Two angular contact bearings, 8 x 22 x 7 mm, sit against a shoulder in an aluminium block, and their outer rings stand 0.3 mm proud of its face. This part must hold them there without end play while the screw they carry pushes with up to 1.4 kN either way. From the bearing's axis, the block has M3 threads at ±10, ±10 mm. The ring's flat end runs from 17.8 to 21.4 mm in diameter. The inner ring, 12.5 mm across, and an 11.5 mm spacer turn in the middle. A lock nut, 16.5 mm over its corners, turns with them, 3.5 mm out from the rings. A housing around it leaves 30 mm of width, 15 mm below the axis, and 7.5 mm out from the block's face, screw heads included. One goes in each of 1,000 modules a year.

The plate has to press on the outer ring and touch nothing else. Its 14.5 mm bore clears the inner ring by 1 mm all round and still covers the whole end of the outer ring. At 3.04 mm thick, it stops 0.46 mm short of the lock nut.

Four M3 screws at 0.5 N m pull 0.5 / (0.2 × 0.003) = 830 N each, 3.3 kN in all, more than twice the thrust. That force bends the plate over the ring. Across the bore, the weakest section is 14.5 mm wide and 3.04 mm thick, or 22.3 mm³. Two screws at 10 mm against a ring reaction at 6.24 mm give 1,660 × 3.76 / 22.3 = 280 MPa. S235 would yield; S355 stays elastic.

The outline is 29 mm square with 3 mm corners, 0.5 mm inside the housing on each side. With screw heads it stands 6.3 mm out. It is flat with plain holes, so it is laser-cut, tumbled and blackened.

CAD program (CadQuery, mm):

```python
"""Bearing retainer."""

import cadquery as cq

CLEAR = {3: 3.4}
RETAINER_W, RETAINER_T, RETAINER_BORE, RETAINER_R = 29, 3.04, 14.5, 3
RETAINER_HOLES = [(y, z) for y in (-10, 10) for z in (-10, 10)]

plate = (
    cq.Workplane("XY")
    .rect(RETAINER_W, RETAINER_W)
    .extrude(RETAINER_T)
    .edges("|Z")
    .fillet(RETAINER_R)
)
bores = (
    cq.Workplane("XY")
    .circle(RETAINER_BORE / 2)
    .pushPoints(RETAINER_HOLES)
    .circle(CLEAR[3] / 2)
    .extrude(RETAINER_T)
)

result = plate.cut(bores)
```
